Under the rear cover of a tow tug, the drive bay is open to the floor and needs a roof that keeps wheel spray off the electrics ahead of it and sheds what drips from above. With x forward from the rear datum, y from the centreline and z from the floor, it rests on two seats at z 545 that reach in to y ±178 and have M6 threads at x 40 and 175, y ±205; mast feet stand on them outside y ±228 as far as x 205, the side plates' inner faces are at y ±341, and a bulkhead at x 380 rises to at least z 470. The walls beneath fall from z 535 at x 205 to z 460 at x 380, and fourteen cables pass up through a 200 x 24 mm grommet centred at x 160, y 55, lying across the tug. We need 60 a year.

Nothing loads this roof but water, so 2 mm DC01 is enough, laser-cut, folded once and powder coated.

The rear part lies flat on the seats and is 452 mm wide, which leaves 2 mm to each mast foot. Ahead of the feet, at x 207, the sheet widens to 678 mm, 2 mm short of each side plate, and slopes down to z 468 at x 378, 2 mm short of the bulkhead. The fall is 79 mm in 171 mm, about 25 degrees. Water therefore runs forward to the low edge and drips through the narrow gap into the open bay, below the bulkhead's top. The slope also follows the walls beneath without touching them.

Half a millimetre at the side plates and the bulkhead would be too little: a welded chassis this wide can be a millimetre out, and the usual 6.6 mm holes for M6 take up only 0.6 mm between left and right. Such a cover could jam or miss its threads. The 2 mm gaps let it drop in, and holes of 7.5 mm take up 1.5 mm and still lie under the screws' heads.

Four 7.5 mm holes take the M6 screws, so the cover lifts off for work on the drive, but only after the fourteen cables are unplugged above it and drawn down through their slot, which is closed all round. One slot holds all fourteen cables in a single grommet, on the flat part and clear of the bend.

The model, in FreeCAD:

```python
"""Splash cover."""

import FreeCAD as App
import Part
from FreeCAD import Vector

SIDES = (-1, 1)  # right, left
COVER_T = 2
BEND_R = {2: 2, 3: 3, 5: 6, 6: 8}  # inside radius by thickness
SPLASH_GAP, SPLASH_HOLE = 2, 7.5  # to the side plates and the bulkhead; for M6: both take up the weldment's scatter
HALF, SIDE_T = 346, 5
INNER = HALF - SIDE_T
REAR = 3
TOP = 545
MID_X = 380
FOOT_X = 205
FOOT_IN = 228
SPLASH_END, SPLASH_SCREWS = 468, [(40, 205), (175, 205)]
GROMMET_W, BAY_GROMMET, BAY_SLOT = 24, (160, 55), 200

UP = Vector(0, 0, 1)


def both_sides(*corners):
    """An outline's corners, and then the same across its u axis."""
    return (*corners, *((c[0], -c[1], *c[2:]) for c in corners[::-1]))


def flange(t, outward, *corners):
    """A flat of a folded piece: its outer face through the corners."""
    points = [Vector(*c) for c in corners]
    return Part.Face(Part.makePolygon(points + points[:1])).extrude(outward * -t)


def fold(part, t, start, end, first, second):
    """Turns the sharp edge between two flats, whose outer faces look along first and second, into a bend with a relief at each end."""
    way, middle = (end - start).normalize(), (first + second).normalize()
    length, inner, outer = (end - start).Length, BEND_R[t], BEND_R[t] + t
    centre = start - middle * (outer / middle.dot(first))
    arms = (Vector(), first, middle * (1 / middle.dot(first)), second)
    wedge = [centre - way * t + arm * (outer + t) for arm in arms]
    relief = Part.Face(Part.makePolygon(wedge + wedge[:1])).extrude(way * (length + 2 * t))
    arcs = [Part.Arc(*(centre + arm * r for arm in (first, middle, second))).toShape() for r in (inner, outer)]
    ends = [Part.LineSegment(centre + arm * inner, centre + arm * outer).toShape() for arm in (first, second)]
    bend = Part.Face(Part.Wire([arcs[0], ends[1], arcs[1], ends[0]])).extrude(way * length)
    return part.cut(relief).fuse(bend)


def drill(part, d, depth, *places):
    """Holes that start at each place and go straight down."""
    for place in places:
        part = part.cut(Part.makeCylinder(d / 2, depth + 1, place - UP * depth))
    return part


def slot(x, y, z, length, width):
    """The outline of a slot along y, by its overall length."""
    r, reach = width / 2, (length - width) / 2
    a, b = Vector(x + r, y + reach, z), Vector(x - r, y + reach, z)
    c, d = Vector(x - r, y - reach, z), Vector(x + r, y - reach, z)
    return Part.Wire([
        Part.Arc(a, Vector(x, y + reach + r, z), b).toShape(),
        Part.LineSegment(b, c).toShape(),
        Part.Arc(c, Vector(x, y - reach - r, z), d).toShape(),
        Part.LineSegment(d, a).toShape(),
    ])


t, knee, top, half = COVER_T, FOOT_X + 2, TOP + COVER_T, FOOT_IN - 2
slope = Vector(MID_X - SPLASH_GAP - knee, 0, SPLASH_END - top)
outward = Vector(-slope.z, 0, slope.x).normalize()

cover = flange(t, UP, *both_sides((REAR, half, top), (knee, half, top)))
cover = cover.fuse(
    flange(t, outward, *both_sides((knee, INNER - SPLASH_GAP, top), (knee + slope.x, INNER - SPLASH_GAP, SPLASH_END)))
)
cover = fold(cover, t, Vector(knee, -half, top), Vector(knee, half, top), UP, outward)
cover = drill(cover, SPLASH_HOLE, t, *[Vector(x, s * y, top) for s in SIDES for x, y in SPLASH_SCREWS])
cover = cover.cut(Part.Face(slot(*BAY_GROMMET, top, BAY_SLOT, GROMMET_W)).extrude(UP * -t))

result = cover
Part.show(result)
```
